The robot's left hand holds the upper tray; this part hangs the lower tray from that hand. 60 a year, painted in view of guests.

x is from the robot's centre line, y ahead of the wheel axle, z from the top of the steel bar in the hand. The bar has M4 threads for this part at (161.2, 307.7) and (153.3, 372.2). The upper tray lies flat on this part, and its screws pass at (165.5, 273.0) and (157.0, 342.4). A sensor under that tray reaches out to x = 114.

The lower tray's rim has its underside at z = −212.1, its edge at x = 208, its wall from 195.8 inward, and 4.5 mm holes at x = 202, y = 225 and 360.

A 50 × 86 mm touch plate faces outward, centred at y = 279, z = −51.5, its top tilted back 13°, with two M4 threads 60 mm apart along it.

Loads: 40 N from the tray with its dishes to one side, 50 N from a guest's push. Stay within x = 228.

One piece of 3 mm aluminium 5052-H32, laser-cut and bent twice into a C, reaches from the hand round the lower tray's edge. It needs no weld and no tool.

The top flange lies on the hand's bar and is 222 mm long at the bend, to bed the upper tray. It ends at x = 118, clear of the sensor. Its own two screws are countersunk so that the tray lies flat; the tray's screws pass 5 mm holes.

The web's inner face is at x = 213, 5 mm off the lower tray. It is 70 mm wide and leans 13° with the touch plate, leaving 10 mm beside it. A 50 N push there bends it with 2.6 N m on 105 mm³, or 25 MPa. Radii of 22 and 32 mm run it into the wider bars above and below.

The lower flange is short, ending at x = 196.5 just before the tray's wall, with room for nuts under the rim.

The model, in build123d:

```python
"""Hanger left, built where it stands in the robot: z is from the floor, with the top of the hand's bar at 983.5, and y runs
backward from the wheel axle, so that what lies ahead of it is negative."""

import functools
import math
from build123d import *

SIDES = (1, -1)  # left, right
CLEAR = {3: 3.4, 4: 4.5, 5: 5.5, 6: 6.6, 8: 9}  # ISO 273 medium clearance holes
ARM_X, ARM_TOE = 199, 7  # each arm's plane turns in toward the hand
TRAY_WALL = 3.6
TRAY_DEPTH = 25.5
UPPER_TRAY = (456, 340, -312, 1012)  # width, depth, middle y, height of the rim
LOWER_TRAY = (416, 280, -296, 775)
PALM_SCREW_YS, HANGER_SCREW_YS = (-275, -345), (-310, -375)  # the upper tray's and the hanger's, in the arm's plane
RIM_SCREW_X, RIM_SCREW_YS = 202, (-225, -360)
HANGER_X, HANGER_T, HANGER_BEND, HANGER_WEB, HANGER_LEAN = 213, 3, 4, 70, 13
HANGER_TOP, HANGER_FOOT = (-427, -205, 14), (-410, -190, 12)  # front, back and depth of each bar
HANGER_FLARES = (22, 32)  # the radii on which the web runs into the top bar and the foot
HANGER_REACH = (118, 196.5)  # where the upper and the lower flange end
TOUCH_Y = -279
TOUCH_Z = 932
TOUCH_PITCH = 60
UPPER_FLOOR_Z, LOWER_RIM_Z = UPPER_TRAY[3] - TRAY_DEPTH, LOWER_TRAY[3] - TRAY_WALL  # their undersides


def arm_place(side):
    return Pos(side * ARM_X, 0, 0) * Rot(0, 0, -side * ARM_TOE)


def bore(place, d, depth, above=0.0):
    """A round hole in the piece that is being built, from a place down its z."""
    with Locations(place * Pos(0, 0, above)):
        Cylinder(d / 2, depth + above, align=(Align.CENTER, Align.CENTER, Align.MAX), mode=Mode.SUBTRACT)


def palm_screws(side, ys=PALM_SCREW_YS):
    return [(round(p.X, 1), round(p.Y, 1)) for p in ((arm_place(side) * Pos(0, y)).position for y in ys)]


def rim_screws(side):
    return [(side * RIM_SCREW_X, y) for y in RIM_SCREW_YS]


def fold(at, out, inside, width, t, radius=None, angle=90):
    """Bends the sheet that is being built, at a point of its edge on the bend's inner face; gives the flange's inner face."""
    out, inside, radius = Vector(out), Vector(inside), radius or t
    axis = Axis(Vector(at) + inside * radius, out.cross(inside))
    revolve(Face.make_rect(width, t, Plane(Vector(at) - inside * t / 2, axis.direction, out)), axis, angle)
    turned = inside.rotate(Axis((0, 0, 0), axis.direction), angle)
    return Plane(axis.position - turned * radius, axis.direction, turned)


def leg(plane, width, length, t, corner=4, end=None):
    """A flange on the plane that fold gives; it tapers to the width end."""
    end = end or width
    with BuildSketch() as flange:
        Polygon((-width / 2, 0), (width / 2, 0), (end / 2, length), (-end / 2, length), align=None)
        if corner:
            fillet(flange.vertices().group_by(Axis.Y)[-1], corner)
    extrude(plane * flange.sketch, t, dir=-plane.z_dir)


def touch_place(side, out=0.0):
    """The middle of the touch plate's back; z points outward and y up the hanger's web."""
    return Plane((side * (HANGER_X + HANGER_T + out), TOUCH_Y, TOUCH_Z), (0, side, 0), (side, 0, 0)).location * Rot(0, 0, -side * HANGER_LEAN)


@functools.cache
def make_hanger_left():
    t, radius = HANGER_T, HANGER_BEND
    top, bottom = UPPER_FLOOR_Z - t - radius, LOWER_RIM_Z + radius
    with BuildPart() as hanger:
        with BuildSketch(Plane.YZ.offset(HANGER_X)) as web:
            with Locations((TOUCH_Y, TOUCH_Z)):
                Rectangle(HANGER_WEB, 500, rotation=-HANGER_LEAN)
            with Locations((TOUCH_Y, (top + bottom) / 2)):
                Rectangle(400, top - bottom, mode=Mode.INTERSECT)
            for (front, back, depth), z in ((HANGER_TOP, top - HANGER_TOP[2]), (HANGER_FOOT, bottom)):
                with Locations((front, z)):
                    Rectangle(back - front, depth, align=Align.MIN)
            inner = web.vertices().filter_by_position(Axis.Y, bottom + 1, top - 1).sort_by(lambda v: abs(v.X - TOUCH_Y - (v.Y - TOUCH_Z) * math.tan(math.radians(HANGER_LEAN))))
            for flares, radius_of in zip(inner[:4].group_by(Axis.Y)[::-1], HANGER_FLARES):
                fillet(web.vertices().filter_by(lambda v: any(tuple(v) == tuple(w) for w in flares)), radius_of)
            fillet(web.vertices().filter_by(lambda v: any(tuple(v) == tuple(w) for w in inner[4:])), 5)
        extrude(amount=t, dir=(1, 0, 0))
        for (front, back, _), z, way, reach, taper in ((HANGER_TOP, top, 1, HANGER_REACH[0], 30), (HANGER_FOOT, bottom, -1, HANGER_REACH[1], 0)):
            flange = fold((HANGER_X, (front + back) / 2, z), (0, 0, way), (-1, 0, 0), back - front, t, radius)
            leg(flange, back - front, HANGER_X - radius - reach, t, 5, back - front - taper)
        for x, y in palm_screws(1):
            bore(Pos(x, y, UPPER_FLOOR_Z), 5, t)
        with Locations(*[(x, y, UPPER_FLOOR_Z) for x, y in palm_screws(1, HANGER_SCREW_YS)]):
            CounterSinkHole(2.3, 4.5, t, 90)
        for x, y in rim_screws(1):
            bore(Pos(x, y, LOWER_RIM_Z), 4.6, t)
        for way in SIDES:
            bore(touch_place(1) * Pos(0, way * TOUCH_PITCH / 2), CLEAR[4], t)
    return hanger.part


result = make_hanger_left()
```
